- Lower half of a hand-folded neck hinge on a telepresence robot.
- Datum: the pivot's axis at mid-width; heights along the lower tube.
- Lower tube: 46 x 30 mm outside, 1.5 mm wall, mouth 42 mm down, centre 5 mm behind the pivot. M3 screw holes in its front and sides, 54 mm down.
- Upper half: 19.2 mm wide; swings from 25 to 145 degrees forward of this tube's line and needs a stop at both ends.
- Left: a 12 mm pivot bolt. Two friction washers, 25 x 15 mm, press toward each other with 930 N, their faces 10 and 14 mm from the middle. They slip at 5.7 N m.
- Right: a 24.08 mm sleeve turns here and ends 12 mm out.
- A steel latch bolt, 12 x 2.7 mm, slides 3 mm along the tube's line below the pivot. A 3 mm coil spring under it pushes it up. A thumb slide on the front, 26 mm wide, draws it down by a 6 x 3 mm peg, 27 mm below the pivot.
- A snap cap closes each end of the barrel, 26 mm from the middle. Its two hooks catch above and below the pivot's axis, in 3.5 mm holes 18.6 mm from the middle.
- A 3 mm cable passes unseen from tube to sleeve.
- 2,000 a year.

Spigot, bearings, stops and latch guide in one piece call for moulding. Glass-filled nylon gives the stiffness and stands the rubbing. The mould opens along the pivot; slides form the hollow spigot, the gap and the front.

The gap is 20 mm wide. The left cheek fills the 4 mm between the washers, so it is squeezed and not bent: 930 N / 314 mm² = 3.0 MPa. The right side is only a 2 mm ring round the sleeve. The bores are 12.12 and 24.3 mm, so both sides run free.

The spigot is 35 mm long. It has 0.2 mm of play in the tube, except on four lands that fit without any, so the neck doesn't rattle.

Below the gap, parallel grooves guide the latch bolt with 0.2 mm of play. A shoulder at the back takes the open stop, and a flat at the front the folded one. A window beside the ring leads the cable into the right end of the barrel.

The model, in build123d:

```python
"""Hinge fork."""

import math
from build123d import *

DRAFT, PIN_DRAFT = 1, 0.55
TUBE_OFF = 5
LOWER_LEAN, UPPER_LEAN = 28, 3
FOLD_RANGE = 120  # forward, until 35 degrees are left between the tubes
TUBE_W, TUBE_D, TUBE_FLAT, TUBE_BEVEL = 46, 30, 16, (3.5, 2.5)
TUBE_WALL = 1.5
SPIGOT_L = 35
SPIGOT_PLAY = 0.2
SPIGOT_WALL = 2
LAND_W = 8
RIB_W = 1.1
KNUCKLE_L = 42
SCREW_IN = 12
BARREL_R, BARREL_L, GAP_HALF, CAP_L, STEM_FROM = 15.5, 60, 10, 4, 9
FLAT_X, FLAT_TOP, FLAT_END = -6, 28.5, 35  # the flat on the tongue's front, which is the folded stop
LIP_Z = -25.2
LIP_H = 3.6
RECESS_X = -8.3
CATCH_TRAVEL = 3
TONGUE_HALF = 9.6
CHEEK_T = 4
RING_T = 2
PIVOT_D = 12
SLEEVE_D = 24
CATCH_T = 2.7
CATCH_W = 12
CATCH_FLOOR = -41
CATCH_PEG = (6, 3)
CATCH_PLAY = 0.2
WEDGE_ROOT = -16.6
WEDGE_SPARE = 0.8
COIL_ROOM = 3.4
HOOK_AT = 7.4
HOOK_HOLE = 3.5
BORE_R, MOUTH_Y = BARREL_R - 2.5, BARREL_L / 2 - CAP_L
FOLDED = Rot(0, UPPER_LEAN - LOWER_LEAN - FOLD_RANGE, 0)
ON = (Align.CENTER, Align.CENTER, Align.MIN)
UNDER = (Align.CENTER, Align.CENTER, Align.MAX)


def tan(degrees):
    return math.tan(math.radians(degrees))


def facing(at, way):
    """A place whose z points along way."""
    return Plane(at, x_dir=(0, 1, 0) if abs(Vector(way).X) > 0.5 else (1, 0, 0), z_dir=way).location


def cone(at, d, length, draft=DRAFT, way=(0, 0, 1)):
    """A boss or core pin that is d across at its start and widens by its draft."""
    plane = Plane(facing(at, Vector(way) * math.copysign(1, length)))
    if not draft:
        return Solid.make_cylinder(d / 2, abs(length), plane)
    return Solid.make_cone(d / 2, d / 2 + abs(length) * tan(draft), abs(length), plane)


def slab(points, y0, y1):
    """A side profile of (x, z), from y0 to y1."""
    return Solid.extrude(Face(Wire.make_polygon([(x, y0, z) for x, z in points])), (0, y1 - y0, 0))


def pad(x0, x1, y0, y1, z0, z1, draft=DRAFT, corner=0):
    """A block that has its full size at z0 and narrows by its draft toward z1."""
    with BuildPart() as block:
        with BuildSketch(Plane.XY.offset(z0)):
            with Locations(((x0 + x1) / 2, (y0 + y1) / 2)):
                Rectangle(abs(x1 - x0), abs(y1 - y0))
            if corner:
                fillet(vertices(), corner)
        extrude(amount=z1 - z0, taper=draft)
    return block.part


def neck_corners(inset):
    """A quarter of the tube's section: the end of the side flat, the end of the bevel, and the crown's x."""
    return ((TUBE_FLAT / 2 - 0.32 * inset, TUBE_W / 2 - inset),
            (TUBE_FLAT / 2 + TUBE_BEVEL[0] - 0.84 * inset, TUBE_W / 2 - TUBE_BEVEL[1] - 0.63 * inset), TUBE_D / 2 - inset)


def neck_section(inset, z=0, x=0, heel=None):
    """The tube's section: crowned front and back, bevels and flat sides. With heel, the back is square at that x."""
    (fx, fy), (bx, by), crown = neck_corners(inset)
    with BuildSketch(Plane((x, 0, z))) as section:
        with BuildLine():
            ThreePointArc((-bx, by), (-crown, 0), (-bx, -by))
            if heel:
                Polyline((-bx, -by), (-fx, -fy), (heel, -fy), (heel, fy), (-fx, fy), (-bx, by))
            else:
                Polyline((-bx, -by), (-fx, -fy), (fx, -fy), (bx, -by))
                ThreePointArc((bx, -by), (crown, 0), (bx, by))
                Polyline((bx, by), (fx, fy), (-fx, fy), (-bx, by))
        make_face()
        if heel:
            fillet(vertices().group_by(Axis.X)[-1], 6)
    return section.sketch


def neck_taper(inset, z0, z1, draft, x=0):
    """A length of the tube's section, inset at z0, that narrows by draft toward z1."""
    ends = neck_section(inset, z0, x), neck_section(inset + abs(z1 - z0) * tan(draft), z1, x)
    return Solid.make_loft([end.wire() for end in ends], ruled=True)


def lands(z0, z1, x=0, ribbed=False):
    """A cross through the tube's flats and crowns. There a spigot or socket has no play and no draft, on a land or on two crush ribs."""
    def cross(half, draft):
        return pad(x - half, x + half, -30, 30, z0, z1, draft) + pad(x - 30, x + 30, -half, half, z0, z1, draft)
    return cross(LAND_W / 2, PIN_DRAFT) - cross(LAND_W / 2 - RIB_W, -PIN_DRAFT) if ribbed else cross(LAND_W / 2, 0)


def spigot_lands(z0, z1, x=0, ribbed=False):
    """The four lands on which a tube is driven over a spigot, with their lead-in at z1."""
    lead = math.copysign(3, z1 - z0)
    sections = neck_section(TUBE_WALL, z0, x), neck_section(TUBE_WALL, z1 - lead, x), neck_section(TUBE_WALL + 0.9, z1, x)
    return Solid.make_loft([section.wire() for section in sections], ruled=True) & lands(z0, z1, x, ribbed)


def side_screws(z, inset=0.0, x=0):
    """Places on both sides of a tube that face outward."""
    return [facing((x, s * (TUBE_W / 2 - inset), z), (0, s, 0)) for s in (-1, 1)]


def tube_screws(z, inset=0.0, x=0):
    return side_screws(z, inset, x) + [facing((x + inset - TUBE_D / 2, 0, z), (-1, 0, 0))]


SPIGOT = TUBE_WALL + SPIGOT_PLAY


def drum(radius, half, draft):
    """A barrel about y that narrows from its middle by draft."""
    return cone((0, 0, 0), 2 * radius, half, -draft, (0, 1, 0)) + cone((0, 0, 0), 2 * radius, -half, -draft, (0, 1, 0))


def fold_relief(way, inset=0.0):
    """What is taken off the front of a hinge half: the two flats that meet when the neck is folded."""
    if way < 0:
        return FOLDED * slab([(FLAT_X - inset, 0), (30, 0), (30, 60), (FLAT_X - inset, 60)], -40, 40)
    flat, crown = FLAT_X + inset, TUBE_OFF - TUBE_D / 2 - 0.2 + inset
    return slab([(flat + inset / 8, 0), (flat, FLAT_TOP), (crown, FLAT_END), (-30, FLAT_END), (-30, 0)], -40, 40)


def knuckle_inserts(way):
    return tube_screws(way * (KNUCKLE_L + SCREW_IN), SPIGOT, x=TUBE_OFF)


def knuckle_room(way):
    """The hollow of a hinge half, with a rib for each insert and, in the fork, the catch's housing."""
    end = way * (KNUCKLE_L + SPIGOT_L)
    with BuildPart() as room:
        add(neck_taper(SPIGOT + SPIGOT_WALL, end, way * (STEM_FROM + 5), 0.55, TUBE_OFF))
        walls = [(s * (TONGUE_HALF - 2.4), s * BARREL_L) for s in (-1, 1)] if way > 0 else [(-GAP_HALF - RING_T, GAP_HALF + RING_T)]
        add([bore(y0, y1, 2 * BARREL_R + 6, 0) for y0, y1 in walls], mode=Mode.SUBTRACT)
        Cylinder(BORE_R + 2, BARREL_L, rotation=(90, 0, 0), mode=Mode.SUBTRACT)
        add(fold_relief(way, 2.3), mode=Mode.SUBTRACT)
        if way < 0:
            add(pad(-20, CATCH_T / 2 + 2.6, -CATCH_W / 2 - 2.4, CATCH_W / 2 + 2.4, 0, CATCH_FLOOR - 2, 0.55), mode=Mode.SUBTRACT)
        for x, y, _ in (place.position for place in knuckle_inserts(way)):
            add(pad(x - 4.2, x + 4.2, y - 4.2, y + 4.2, way * BORE_R, end + way, 0.55, 1.5), mode=Mode.SUBTRACT)
    return room.part


def knuckle_stem(way):
    """The stem and spigot of a hinge half, which runs up (1) or down (-1) from the pivot."""
    end = way * (KNUCKLE_L + SPIGOT_L)
    with BuildPart() as stem:
        extrude(neck_section(0, way * STEM_FROM, TUBE_OFF), amount=KNUCKLE_L - STEM_FROM, dir=(0, 0, way))
        add(fold_relief(way), mode=Mode.SUBTRACT)
        for s in (-1, 1):  # draft on the shoulders
            split(bisect_by=Plane((0, s * GAP_HALF * (way < 0), way * STEM_FROM), z_dir=(0, -s * tan(DRAFT), way)))
        extrude(neck_section(SPIGOT, way * KNUCKLE_L, TUBE_OFF), amount=SPIGOT_L - 1, dir=(0, 0, way))
        add(neck_taper(SPIGOT, end - way, end, 30, TUBE_OFF))
        add(spigot_lands(way * KNUCKLE_L, end, TUBE_OFF))
        add(knuckle_room(way), mode=Mode.SUBTRACT)
        with Locations(*knuckle_inserts(way)):
            Cylinder(2, 12, mode=Mode.SUBTRACT)
    return stem.part


def bore(y0, y1, d, draft=0.6):
    """A bore on the pivot's axis that is d across at y0 and widens toward y1 by its draft, or narrows if that is negative."""
    return cone((0, y0, 0), d, y1 - y0, draft, (0, 1, 0))


HOOK_HOLES = [Pos(0, s * (MOUTH_Y - HOOK_AT), BARREL_R) for s in (-1, 1)]
PEG_Z, APRON_END = LIP_Z - LIP_H / 2, LIP_Z - LIP_H - CATCH_TRAVEL
RECESS_TOP, RECESS_END = LIP_Z + WEDGE_SPARE + 0.1, APRON_END - CATCH_TRAVEL


def fork_gap():
    """The tongue's room between the cheeks, and the catch's pocket under it."""
    radius = BARREL_R + 0.6
    with BuildPart() as gap:
        Cylinder(radius, 2 * GAP_HALF, rotation=(90, 0, 0))
        with Locations((0, 0, -STEM_FROM)):
            Box(50, 2 * GAP_HALF, 70, align=ON)
        front, back, half = -CATCH_T / 2 - CATCH_PLAY, CATCH_T / 2 + 0.02, CATCH_W / 2 + CATCH_PLAY
        guide = [(front, CATCH_FLOOR), (back, CATCH_FLOOR), (back, WEDGE_ROOT), (back + 0.6, -BARREL_R), (front - 0.6, -BARREL_R), (front, WEDGE_ROOT)]
        add(slab(guide, -GAP_HALF, GAP_HALF) & pad(-5, 5, -half, half, CATCH_FLOOR, 0, -0.55))  # parallel grooves with a lead-in for the bolt's edges
        add(pad(-COIL_ROOM / 2, COIL_ROOM / 2, -4.2, 4.2, CATCH_FLOOR, 0, -0.55))
        add([pad(-4.8, 0, s * 1.4, s * 4.2, CATCH_FLOOR, 0, -0.55) for s in (-1, 1)])  # coring
    return gap.part


def peg_slot():
    return slab([(0, PEG_Z + WEDGE_SPARE + 1.6), (-60, PEG_Z + WEDGE_SPARE + 2.2), (-60, PEG_Z - CATCH_TRAVEL - 2.2), (0, PEG_Z - CATCH_TRAVEL - 1.6)],
                -CATCH_PEG[0] / 2 - 0.25, CATCH_PEG[0] / 2 + 0.25)


def fork_cable_way():
    return pad(-1, 10.5, GAP_HALF + RING_T + 0.1, 16.5, -22, -4, 0.55)


drilled = True

with BuildPart() as fork:
    add(knuckle_stem(-1))
    add(slab([(RECESS_X, RECESS_TOP), (-20, RECESS_TOP), (-20, RECESS_END), (RECESS_X, RECESS_END)], -30, 30), mode=Mode.SUBTRACT)
    groove = neck_section(-1, APRON_END, TUBE_OFF) - neck_section(0.3, APRON_END, TUBE_OFF)
    extrude(groove, amount=0.5, dir=(0, 0, 1), mode=Mode.SUBTRACT)
    add(drum(BARREL_R + 0.15, MOUTH_Y, 0.6))
    add([fork_gap(), peg_slot(), fork_cable_way()], mode=Mode.SUBTRACT)
    for mouth, floor in ((-MOUTH_Y, -GAP_HALF - CHEEK_T), (MOUTH_Y, GAP_HALF + RING_T)):
        add(bore(mouth, floor, 2 * BORE_R, -0.6), mode=Mode.SUBTRACT)
    add([bore(0, -MOUTH_Y, PIVOT_D + 0.12, 0), bore(0, MOUTH_Y, SLEEVE_D + 0.3, 0)], mode=Mode.SUBTRACT)
    if drilled:
        with Locations(*HOOK_HOLES):  # under the tongue's shoulders
            Cylinder(HOOK_HOLE / 2, BARREL_R + BORE_R + 1, align=UNDER, mode=Mode.SUBTRACT)

result = fork.part
```
